Design the beam of a swinging arm that presses a driven gear against a row of pins on a cart.

Datum: the pivot axis, and the plane of the beam's underside.
- A pivot flange, 60 mm across, carries the beam from below, with M4 threads 24 mm ahead of and behind the axis.
- A motor plate bolts under the far end with M4 bolts at 350 and 373 mm.
- The gear's axis is at 415 mm. A torque limiter, up to 32 mm across, turns there from 3 to 25 mm above the datum plane, and the gear sweeps over the beam's end at 25 mm.
- A plug guard straddles the beam, made to its width, with M4 holes at 260 and 305 mm, 10 mm above the plane.
- Load at the gear: 47 N sideways plus 2.8 N m of motor torque. The tip should give less than 3 mm.
- Visible, so black. One a year.

Stiffness sets the section. I take 20 mm square tube in 6063-T6, which stays 5 mm under the gear, and compare walls. With 1.5 mm the tip gives about 2.6 mm under the sideways force and the motor's torque. With 1 mm it would give about 3.6 mm and miss the limit. Stress is low: 21 N m at the front pivot screw is 33 MPa.

The tube is sawn to 417 mm. It starts 32 mm behind the pivot, just past the flange, and stops 30 mm short of the gear's axis, so the limiter has at least 14 mm of air.

Four vertical holes take the pivot screws and the tip bolts, and two level ones the guard. Each is 5.9 mm in the near wall and 4.2 mm through the far one. A 6 mm sleeve pressed in from the near side then carries the clamping force, and the walls stay flat. Black paint covers the finished tube.

CAD program (CadQuery, mm):

```python
"""Arm. X runs from the pivot's axis toward the gear, and z = 0 is the tube's middle, 10 mm above the underside."""

import cadquery as cq

TUBE = 20  # square tubes
STOUT_WALL = 1.5
SLEEVE_D, SLEEVE_BORE = 6, 4.2  # crush sleeve, wherever a bolt passes through a square tube
SLEEVE_HOLE = SLEEVE_D - 0.1
ARM = 415
ARM_TAIL = 32
ARM_SCREW, TIP_BOLTS = 24, (ARM - 65, ARM - 42)
HOOD_BOLTS = (260, 305)

ends = (-ARM_TAIL, ARM - 30)
across = [(x, 0) for x in HOOD_BOLTS]
down = [(x, 0) for x in (-ARM_SCREW, ARM_SCREW, *TIP_BOLTS)]

tube = (
    cq.Workplane("YZ", origin=(ends[0], 0, 0))
    .rect(TUBE, TUBE)
    .rect(TUBE - 2 * STOUT_WALL, TUBE - 2 * STOUT_WALL)
    .extrude(ends[1] - ends[0])
)

for bolts, side in (
    (across, cq.Workplane("XZ", origin=(0, -TUBE / 2, 0))),
    (down, cq.Workplane("XY", origin=(0, 0, TUBE / 2))),
):
    tube = (
        tube.copyWorkplane(side)
        .pushPoints(bolts).circle(SLEEVE_HOLE / 2).cutBlind(-STOUT_WALL)
        .pushPoints(bolts).circle(SLEEVE_BORE / 2).cutBlind(-TUBE)
    )

result = tube
```
